- Four of these carry the drive of a walking toy from its central pinion to two crankshafts, without changing the speed between equal gears.
- Neighbours: gears of 32 teeth, module 0.5 and 20°, at 16.05 mm between axes. For two of the four, one neighbour is an 8-tooth pinion at 10.18 mm, with its profile shifted by 0.35 module.
- It turns on a fixed steel pin, 2 mm thick.
- Datum along the pin: the face of the left boss. The 32-tooth neighbours' teeth, 3 mm wide, start 0.35 mm from it. The right boss's face is 8.25 mm from it. The pinion's teeth also start 0.35 mm from it, and are 4.1 mm wide.
- Beside the teeth of two of the four lies the motor, with its flat side 3.8 mm from the datum.
- Speed 73 rpm. Torque at most 70 mN m, with the motor stalled.
- Greased, indoors, dry.
- 800,000 a year.

To keep the speed, the gear has the same 32 teeth of module 0.5 as its equal neighbours, and the same 3 mm width. The teeth are thinned by 0.08 mm for backlash.

At 70 mN m the tooth force is 70/8 = 8.8 N. With a form factor of 0.364, the root sees 8.8/(3 × 0.5 × 0.364) = 16 MPa, which is light work for acetal. Acetal also runs on steel with little grease. At 800,000 a year, moulding is the obvious process.

Both faces are cored 0.8 mm deep. That leaves a 1.4 mm web and a rim of about 1.3 mm, so the gear cools evenly and stays round.

A 4.4 mm hub runs out to the right boss and keeps the gear square on its pin. With a 0.2 mm collar on the left, the gear is 7.9 mm long, which leaves 0.35 mm of end play. When the gear lies against the right boss, its teeth pass the motor by 0.25 mm. With a hub 0.2 mm shorter, they would pass it by only 0.05 mm, which moulding tolerances can use up. The gate sits on the hub's end, away from the teeth. The bore is 2.1 mm.

The model, in CadQuery:

```python
"""Idler gear. z = 0 is the left face of its teeth, 0.35 mm from the left boss's face; z points to the right boss."""

import math
import cadquery as cq

RIB_DRAFT = 0.6  # of the hub, in degrees
MODULE = 0.5
GEAR_TEETH = 32
BACKLASH = 0.08
GEAR_W, GEAR_Y, HUB_Y, HUB_D = 3, 11, 3.3, 4.4  # face width; the teeth's left face and the hub's right end, both from the toy's middle plane; the hub's diameter
RUN_BORE = 2.1
COLLAR, WEB_POCKET = 0.2, 0.8  # a gear's hub stands this far out of its left face; the depth to which both faces are cored


def toothed(teeth):
    """Outline of an involute gear of 20 degrees."""
    pitch, pressure = MODULE * teeth / 2, math.radians(20)
    base, root, tip = pitch * math.cos(pressure), pitch - 1.25 * MODULE, pitch + MODULE
    middle = (base + tip) / 2 - 0.08

    def involute(a):
        return math.tan(a) - a

    def half(r):
        return math.degrees((MODULE * math.pi / 2 - BACKLASH) / (2 * pitch) + involute(pressure) - involute(math.acos(min(base / r, 1))))

    def at(r, angle):
        return r * math.cos(math.radians(angle)), r * math.sin(math.radians(angle))

    outline = cq.Workplane("XY").moveTo(*at(root, -half(root)))
    for k in range(teeth):
        a = 360 * k / teeth
        outline = (
            outline.lineTo(*at(base, a - half(base)))
            .threePointArc(at(middle, a - half(middle)), at(tip, a - half(tip)))
            .threePointArc(at(tip, a), at(tip, a + half(tip)))
            .threePointArc(at(middle, a + half(middle)), at(base, a + half(base)))
            .lineTo(*at(root, a + half(root)))
            .threePointArc(at(root, a + 180 / teeth), at(root, a + 360 / teeth - half(root)))
        )
    return outline.close()


def turned(points):
    """A profile of (radius, z) points, revolved about the z axis."""
    return cq.Workplane("XZ").polyline(points).close().revolve(360, (0, 0, 0), (0, 1, 0))


def web_pocket(teeth, hub, face, way):
    """Ring that cores a wheel out from one face; two of them leave a web."""
    rim = MODULE * (teeth - 2.5) - 2.6
    draft = WEB_POCKET * math.tan(math.radians(5))
    floor = face + way * WEB_POCKET
    return turned([(hub / 2, face), (rim / 2, face), (rim / 2 - draft, floor), (hub / 2 + draft, floor)])


bore = RUN_BORE
hub = HUB_D
hub_end = GEAR_Y - HUB_Y
hub_foot = hub / 2 + (hub_end - 1) * math.tan(math.radians(RIB_DRAFT))

gear = (
    toothed(GEAR_TEETH)
    .extrude(GEAR_W)
    .cut(web_pocket(GEAR_TEETH, hub + 0.2, 0, 1))
    .cut(web_pocket(GEAR_TEETH, hub + 0.2, GEAR_W, -1))
    .union(turned([(0, -COLLAR), (hub / 2, -COLLAR), (hub / 2, 1), (hub_foot, 1), (hub / 2, hub_end), (0, hub_end)]))
    .cut(cq.Workplane("XY").circle(bore / 2).extrude(15, both=True))
)
gear = gear.faces("<Z").edges(cq.selectors.RadiusNthSelector(0)).chamfer(0.3)

result = gear
```
